- One of two alike lugs on which a quadcopter's tail bracket folds back, so that the battery can slide out.
- Datum: hinge axis, in the deck's top plane and 4 mm behind the deck's end.
- Deck: an M2 screw rises 4.7 mm above it, 7.8 mm ahead of the axis.
- Pin: 2 mm spring pin, held in the lug.
- Lugs are centred 40 mm apart. A 35 mm battery passes between them.
- Bracket when shut: front face 2.3 mm ahead of the axis, solid from 6.8 mm up. The lug must stop it there.
- The bracket's plunger points down, 0.2 mm behind the axis, with its face 5.3 mm up. Its 2 mm ball stands out 0.65 mm and springs with 4.5 to 7.5 N. The lug must make it hold the tail shut.
- At 10 g the tail pulls 15 N mm over both lugs.
- 6,000 a year.

Pivot, stop and catch all depend on distances from one axis, so I cut them in one milled profile from 6061, 4 mm thick. That leaves 36 mm between the lugs for the battery.

A boss of 2.3 mm radius surrounds the pin. Ahead of it the foot lies on the deck for 7 mm, with an M2 thread through its height. A step 2.3 mm ahead of the axis rises to 8.5 mm and meets the bracket over its last 1.7 mm.

Above the boss and behind the step stands the ridge, with a 0.3 mm crest and a front flank of 45°. Its top, at 5.05 mm, passes just under the plunger's face. When shut, the ball presses on the front of the crest and pushes the bracket against its stop. With about 5 N in the spring, the slanted contact carries 6.5 N at a lever of 3.7 mm, which is 24 N mm a lug before friction, against 7.5 needed. The rear slope is 30°, so closing is easier. Inside corners of 1.1 mm suit a small cutter.

The part in CadQuery (millimetres):

```python
"""Hinge lug. Stands on the deck's end, about the hinge's axis; its step stops the tail upright, and its ridge catches the plunger.
Drawn on its side: from the hinge's axis x runs to the rear and y up; z runs through the lug's thickness."""

import math
import cadquery as cq

M2 = 2
TAIL_Y = 94
BRACKET_T = 5
HINGE_Y = 91.3
HINGE_PIN_D = 2
LUG_T = 4
LUG_L = 11
LUG_H = 8.5
LUG_R = 2.3
LUG_FILLET = 1.1
LUG_SCREW_Y = 83.5
RIDGE, RIDGE_R, VALLEY_H, RIDGE_SLOPES = (1, 4.75), 0.3, 4, (45, 30)  # the crest's centre is given from the hinge's axis


def ridge_points():
    """The lug's ridge from behind: the foot of the ramp, the crest's corner, and the foot of the steep flank."""
    front, rear = (math.radians(angle) for angle in RIDGE_SLOPES)
    lean, reach = (front - rear) / 2, RIDGE_R / math.cos((front + rear) / 2)
    x, y = RIDGE[0] - reach * math.sin(lean), RIDGE[1] + reach * math.cos(lean)
    return [(LUG_R, y - (LUG_R - x) * math.tan(rear)), (x, y), (x - (y - VALLEY_H) / math.tan(front), VALLEY_H)]


stop, (heel, crest, toe) = TAIL_Y - BRACKET_T - HINGE_Y, ridge_points()
corners = [(-LUG_R, 0), heel, toe, (stop, VALLEY_H), (-LUG_L, LUG_H)]

lug = (
    cq.Workplane("XY")
    .moveTo(-LUG_L, 0)
    .lineTo(-LUG_R, 0)
    .threePointArc((0, -LUG_R), (LUG_R, 0))
    .lineTo(*heel)
    .lineTo(*crest)
    .lineTo(*toe)
    .lineTo(stop, VALLEY_H)
    .lineTo(stop, LUG_H)
    .lineTo(-LUG_L, LUG_H)
    .close()
    .extrude(LUG_T)
)
lug = (
    lug.edges("|Z")
    .filter(lambda e: any(math.dist(e.Center().toTuple()[:2], corner) < 0.01 for corner in corners))
    .fillet(LUG_FILLET)
)
lug = lug.edges(cq.selectors.NearestToPointSelector((*crest, LUG_T / 2))).fillet(RIDGE_R)
lug = lug.cut(cq.Workplane("XY").circle(HINGE_PIN_D / 2).extrude(LUG_T))
lug = lug.cut(
    cq.Workplane("XZ", origin=(LUG_SCREW_Y - HINGE_Y, 0, LUG_T / 2)).circle(M2 / 2).extrude(-LUG_H)
)

result = lug
```
